Design the lowest length of a telepresence robot's mast. Heights are from its lower end, which stands on a beam.

- An angle foot inside fixes it with two 6-32 screws, on a 16 mm circle centred 16 mm up.
- On the front, a gusset screw sits on the centreline at 8 mm. Two braces share a screw at 202.3 mm, 5.7 mm off centre.
- On the back, a stay has screws at 24 and 56 mm.
- The next mast length, 32 mm square outside, stands on the upper end at 416 mm. Splice plates on front and back each take screws 8 and 24 mm below that end.

The worst push at the head gives 3.7 N·m at the braces along the beam, and 5.5 N·m at the foot across it. Two 2 mm servo leads run down the mast and must be reachable for tying. Pupils bolt on parts with 8 mm holes at 16 mm pitch and 3.7 mm holes on 16 mm circles. We need 20 a year, for indoor use.

The leads must be laid in and tied, so the section is an open channel rather than a tube. It is 32 × 32 mm outside, to sit flush with the next length under the splice plates.

I use 2 mm 5052-H32 sheet, which folds at an inside radius of 2 mm. The hole pattern is laser cut flat, then both flanges are folded. Burrs are brushed off and the part is anodised.

All three faces carry 8 mm holes every 16 mm. Rings of eight 3.7 mm holes start 16 mm from each end and repeat every 64 mm, with crosses of four between them. Every listed screw then falls on a pattern hole: the braces use the ring at 208 mm, and the splices the ring at 400 mm.

The weakest section runs through a ring. Its modulus is about 640 mm³ one way and 1,000 mm³ the other, so the load cases give 5 to 6 MPa. The flange corners are rounded to 3 mm for hands.

CAD program (CadQuery, mm):

```python
"""Long channel. It lies along x with its middle at x = 0: the mast's lower end is x = -208, its front is -y, and the open side, which looks along the beam, is +z."""

from math import cos, radians, sin
import cadquery as cq

CHANNEL = 32
HALF = CHANNEL / 2
WALL = 2
BEND_R = 2
CORNER_R = 3
PITCH = 16
BIG_HOLE = 8
SMALL_HOLE = 3.7
RING_R = 8
LONG_RAIL = 416


def ring(x=0, y=0, count=8, start=0, radius=RING_R):
    """Centres of the holes round a large one."""
    turns = [radians(start + 360 * k / count) for k in range(count)]
    return [(x + radius * cos(t), y + radius * sin(t)) for t in turns]


def row(length, pitch, margin):
    """Evenly spaced places along a length that is centred on zero."""
    return [margin - length / 2 + k * pitch for k in range(int((length - 2 * margin) / pitch) + 1)]


def channel_holes(length):
    """Large and small holes of one face of a channel: rings and crosses take turns."""
    big = [(x, 0) for x in row(length, PITCH, HALF)]
    return big, [p for c in big[::4] for p in ring(*c)] + [p for c in big[2::4] for p in ring(*c, count=4)]


def holes(plane, big, small, small_d=SMALL_HOLE):
    return (
        cq.Workplane(plane)
        .pushPoints(big)
        .circle(BIG_HOLE / 2)
        .pushPoints(small)
        .circle(small_d / 2)
    )


length = LONG_RAIL

inside = (
    cq.Workplane("XY")
    .box(length, CHANNEL - 2 * WALL, CHANNEL)
    .edges("|X and <Z")
    .fillet(BEND_R)
    .translate((0, 0, WALL))
)
piece = (
    cq.Workplane("XY")
    .box(length, CHANNEL, CHANNEL)
    .edges("|X and <Z")
    .fillet(BEND_R + WALL)
    .cut(inside)
)
piece = piece.edges("|Y and >Z").fillet(CORNER_R)

big, small = channel_holes(length)
piece = piece.cut(holes("XY", big, small).extrude(-CHANNEL))
piece = piece.cut(holes("XZ", big, small).extrude(CHANNEL, both=True))

result = piece
```
